A cable chain lies on the floor side of a six metre robot track and needs a bed to run in. Two identical lengths, end to end, make that bed.
- The chain is 130 mm wide and 48 mm high, of steel, and must not wander sideways.
- The bed lies on flat steel foot plates, each 220 mm long. From the start of the first length they begin at 0, 1,130, 2,260 and 3,390 mm; everything is welded there, and the two lengths are welded to each other where they meet.
- The bed must reach from the first plate on to the fourth.
- In the second length the chain's fixed bracket takes two M6 screws 1,008 mm from the joint, 44 mm either side of the middle. An M6 earth screw sits at 1,034 mm, 26 mm off the middle. All three thread into a 12 mm steel pad that is welded under the floor.
- Hands reach in when cables are changed. Indoors, with grinding dust.
- 80 lengths a year.

The bed only guides and carries a chain, so folded 2 mm mild steel is enough: the two upright sides stiffen it over the 910 mm between foot plates. It is laser cut with its holes and bent twice.

Inside it is 140 mm wide, which leaves the chain 5 mm on each side. The sides are 40 mm high, lower than the chain, so cables stay easy to reach.

Each length is 1,790 mm. Two make 3,580 mm, which ends on the fourth plate, and each length rests on two plates. Their joint hangs 440 mm past the second plate, so the weld there must take in the sides as well as the floor. Both lengths get the bracket and earth holes of 6.6 mm, though only the second uses them; one part number is worth three spare holes. The two upper rims are chamfered 0.5 mm for the hands that reach in.

The model, in CadQuery:

```python
"""Trough. ."""

import cadquery as cq

CLEARANCE = {6: 6.6}
EDGE_BREAK = 0.5  # chamfer on the cut edges that a hand meets

TROUGH_X, TROUGH_L, TROUGH_W, TROUGH_H, TROUGH_T = 20, 1790, 144, 40, 2  # chain trough, on four foot plates
CHAIN_FIXED_X = 2800
CHAIN_END_X = CHAIN_FIXED_X - TROUGH_X - TROUGH_L  # in the second trough
CHAIN_SCREWS = [(CHAIN_END_X + 18, -44), (CHAIN_END_X + 18, 44)]
EARTH_SCREW = (CHAIN_END_X + 44, -26)

inside = (
    cq.Workplane("XY", origin=(0, 0, TROUGH_T))
    .box(TROUGH_L, TROUGH_W - 2 * TROUGH_T, TROUGH_H - TROUGH_T, centered=(False, True, False))
    .edges("|X and <Z")
    .fillet(TROUGH_T)
)

holes = (
    cq.Workplane("XY")
    .pushPoints([*CHAIN_SCREWS, EARTH_SCREW])
    .circle(CLEARANCE[6] / 2)
    .extrude(TROUGH_T)
)

result = (
    cq.Workplane("XY")
    .box(TROUGH_L, TROUGH_W, TROUGH_H, centered=(False, True, False))
    .edges("|X and <Z")
    .fillet(2 * TROUGH_T)
    .cut(inside)
    .faces(">Z")
    .edges("|X")
    .chamfer(EDGE_BREAK)
    .cut(holes)
)
```
